This part keeps the cover of a busway switch shut while the switch is on, by catching an upturned dog on the switch's cam; we need 2,000 a year. Measured from the cam's axis, with x along the box and y away from the cover, the dog is 12 wide and 2.5 thick with its outer face at radius 32, and it turns from -12° at off to -108° at on, its top 3.2 mm above the shelf that carries your part. That shelf is on the cover, lies flat over x 45 to 76 and y -54 to -36, and takes 3 mm rivets at (51, -45) and (70, -45); the cover's inside is at y -57, a spring stands beyond x -50, a screw head 11 across fills the axis, the switch's crank, 16 across at your part's height, swings at radius 20 from 33° at off to 0° at on, and a screwdriver pushed up at (-31, -37) must free the dog with under 40 N.

The part must be stiff against a pull on the cover yet bend upward for a screwdriver. A flat strip does both, so it is laser-cut from 1.2 mm stainless 301 spring steel, with no bends.

A curved slot, 6 mm wide between radii 29 and 35, lets the dog run through. Its inner side is the nose, which lies 0.5 mm behind the dog's inner face. The slot is open where the dog enters, and the nose tapers inward there to lead it in. At off the dog is clear of the nose, so the cover can open.

From the shelf's edge to the screwdriver is 76 mm, and the strip is 19.8 wide there. A push of 26 N lifts it about 4 mm at the dog, enough to clear the 3.2 mm overlap. The stress at the shelf is 26 x 76 / 4.75 = 416 MPa, which suits spring-hard strip. Two 3.1 mm holes take the rivets, and the outline's corners are rounded, but for the two at the slot's mouth, which are cut sharp and need deburring.

The part in build123d (millimetres):

```python
"""Cover hook. A leaf spring, drawn about the cam's axis, with its underside on the shelf at z = 0. Its nose lies behind the cam's dog unless the switch is off; its tip leads the dog in."""

from math import cos, degrees, radians, sin
from build123d import *

COVER_T = 1.2
FACE = 120
SHEET = 1.5
PLATE = 2.5
RIM = FACE - COVER_T
RIVET_HOLE = 3.1
CAM_SWING = 96
CAM_R = 32
DOG_A = -12
HOOK_T = 1.2
HOOK_FROM = -34
HOOK_PLAY = 0.5
SHELF_Y = -36
HOOK_RIVETS = [(51, -45), (70, -45)]
RELEASE, RELEASE_D = (-31, -37), 7  # a screwdriver comes through a hole in the box here, and lifts the hook off the dog
STANDOFF_L = 22
SEAT_WASHER_T = 1
SHELL_H = 40
HUB_Z = STANDOFF_L - SHEET + SEAT_WASHER_T + SHELL_H


def polar(r, angle):
    return r * cos(radians(angle)), r * sin(radians(angle))


def rounded(points, radius):
    """An outline with round corners."""
    with BuildSketch() as outline:
        Polygon(*points, align=None)
        fillet(outline.vertices(), radius)
    return outline.sketch


def arc_slot(radius, start, sweep, width, pin):
    """A slot about the origin whose ends meet a pin at start and at start + sweep."""
    slack = degrees((width - pin) / 2 / radius)
    with BuildSketch() as slot:
        with BuildLine(mode=Mode.PRIVATE) as path:
            CenterArc((0, 0), radius, start + slack, sweep - 2 * slack)
        SlotArc(path.edge(), width)
    return slot.sketch


back, end, root = HUB_Z - RIM + SHEET, RELEASE[0] - RELEASE_D, HOOK_RIVETS[1][0] + 6
inner, outer = CAM_R - PLATE - HOOK_PLAY, CAM_R + 3
nose = [polar(inner + 1, HOOK_FROM - 16), polar(inner - 4, HOOK_FROM), polar(inner - 9, HOOK_FROM), polar(inner - 11, -90), polar(inner - 9, -140)]
with BuildPart() as hook:
    with BuildSketch():
        add(rounded([(end, back), (root, back), (root, SHELF_Y), (nose[0][0], SHELF_Y), *nose, (end, -24)], 1.5))
        add(arc_slot((inner + outer) / 2, DOG_A - CAM_SWING - 14, CAM_SWING, outer - inner, outer - inner), mode=Mode.SUBTRACT)
        with Locations(*HOOK_RIVETS):
            Circle(RIVET_HOLE / 2, mode=Mode.SUBTRACT)
    extrude(amount=HOOK_T)

result = hook.part
```
